Between a servo motor and its gearbox sits this spacer, 3,000 a year, which lines the two up and surrounds their coupling. From the motor's mounting face at 0, the motor brings an 80 mm square flange, 7.5 mm thick, with a pilot 70 × 3 and four 6.6 mm holes on a 90 mm circle at 45°. The gear barrel, 80 mm round, begins at 43, with four M5 threads 11 deep on a 70 mm circle at 60°, 150°, 240° and 330°. A steel bearing housing, 56.04 mm outside, is pressed in from 18 to 43; its collar, 62 mm across and 3 mm thick, then lies against the spacer's end face, in a recess of the barrel. The coupling sweeps a 52.2 mm circle from 4 to 17, and a 5 mm hex key must reach its screw from one side, at station 10.5 and 17 mm off the axis. The motor weighs 2.45 kg, hangs free and reacts 7.2 Nm. Temperatures reach about 95 °C.

The section is constant over most of the length, so I saw it from a hollow 6061 extrusion, 80 mm square with 5.5 mm chamfers. Fits, threads and holes are then cut. The 70.02 mm recess and the 56 mm bore are turned in one chucking, because they line up the motor with the gearbox's input bearing. The recess is 3.5 mm deep, so the pilot never bottoms.

The motor's M6 threads go into the corners, 14 mm deep. The M5 screws to the barrel sit in 22 mm deep counterbores from the motor side. A 30 mm screw then enters the barrel by 9 mm, and the motor flange covers the heads.

A 10 mm hole in one side lets the hex key in and takes a stock plug. Near 95 °C the aluminium outgrows the steel housing by about 0.05 mm, so the press can't be the only thing that holds it; the barrel must trap it as well.

CAD program (CadQuery, mm):

```python
"""Adapter."""

from math import cos, radians, sin, tan
import cadquery as cq

EDGE = 0.3  # usual break of a turned edge
LEAD_IN = 0.6  # chamfer of a seat or spigot
DRILL_POINT = 140
PITCH = {2: 0.4, 3: 0.5, 4: 0.7, 5: 0.8, 6: 1.0}  # ISO metric coarse
CLEARANCE = {2: 2.2, 3: 3.4, 4: 4.5, 5: 5.5, 6: 6.6}
SPIGOT_PLAY = 0.02  # spigot and seat are finish-turned and gauged to IT7, at every joint that lines up bearings or gears
FRAME = 80
MOTOR_PILOT = 70
MOTOR_BOLT_CIRCLE = 90
ADAPTER_LENGTH, ADAPTER_CHAMFER = 43, 5.5
TIE_CIRCLE = 70
ADAPTER_SCREW_ANGLE = 60
ADAPTER_SCREW_SEAT = 22
ADAPTER_COUNTERBORE = 9.5
ADAPTER_BORE, ADAPTER_RECESS, MOTOR_THREAD, TOOL_HOLE = 56, 3.5, 14, 10
X_HUB_COLLAR = 17
CLAMP_WIDTH = 13
CLAMP_OFFSET = 17
X_CLAMP = X_HUB_COLLAR - CLAMP_WIDTH / 2


def polar(radius, angle):
    return radius * cos(radians(angle)), radius * sin(radians(angle))


def ring_of(diameter, count, start=0):
    return [polar(diameter / 2, start + k * 360 / count) for k in range(count)]


def slope(length, angle):
    return length * tan(radians(angle))


MOTOR_BOLTS = ring_of(MOTOR_BOLT_CIRCLE, 4, 45)
ADAPTER_SCREWS = ring_of(TIE_CIRCLE, 4, ADAPTER_SCREW_ANGLE)


def drilled(d, depth, mouth, mouth_depth):
    """The room of a blind hole along +Z with the drill's point, and a wider mouth."""
    return (
        cq.Workplane("XZ")
        .polyline([
            (0, 0),
            (mouth / 2, 0),
            (mouth / 2, mouth_depth),
            (d / 2, mouth_depth),
            (d / 2, depth),
            (0, depth + slope(d / 2, 90 - DRILL_POINT / 2)),
        ])
        .close()
        .revolve(360, (0, 0, 0), (0, 1, 0))
    )


def tap_drill(size, thread):
    """Diameter and depth of the hole under a blind thread."""
    return size - PITCH[size], thread + 3 * PITCH[size]


def tapped(size, thread):
    return drilled(*tap_drill(size, thread), size, thread)


recess_radius = (MOTOR_PILOT + SPIGOT_PLAY) / 2
bore_radius = ADAPTER_BORE / 2
inside = (
    cq.Workplane("XZ")
    .polyline([
        (0, 0),
        (recess_radius + EDGE, 0),
        (recess_radius, EDGE),
        (recess_radius, ADAPTER_RECESS),
        (bore_radius + LEAD_IN, ADAPTER_RECESS),
        (bore_radius, ADAPTER_RECESS + LEAD_IN),
        (bore_radius, ADAPTER_LENGTH - LEAD_IN),
        (bore_radius + LEAD_IN, ADAPTER_LENGTH),
        (0, ADAPTER_LENGTH),
    ])
    .close()
    .revolve(360, (0, 0, 0), (0, 1, 0))
)

motor_thread = tapped(6, MOTOR_THREAD).val()
motor_holes = cq.Workplane("XY").pushPoints(MOTOR_BOLTS).eachpoint(lambda loc: motor_thread.moved(loc))

screws = cq.Workplane("XY").pushPoints(ADAPTER_SCREWS)
screw_holes = screws.circle(CLEARANCE[5] / 2).extrude(ADAPTER_LENGTH)
screw_seats = screws.circle(ADAPTER_COUNTERBORE / 2).extrude(ADAPTER_SCREW_SEAT)

tool_hole = cq.Workplane("YZ").center(CLAMP_OFFSET, X_CLAMP).circle(TOOL_HOLE / 2).extrude(FRAME)

result = (
    cq.Workplane("XY")
    .box(FRAME, FRAME, ADAPTER_LENGTH, centered=(True, True, False))
    .edges("|Z")
    .chamfer(ADAPTER_CHAMFER)
    .cut(inside)
    .cut(motor_holes)
    .cut(screw_holes)
    .cut(screw_seats)
    .cut(tool_hole)
)
```
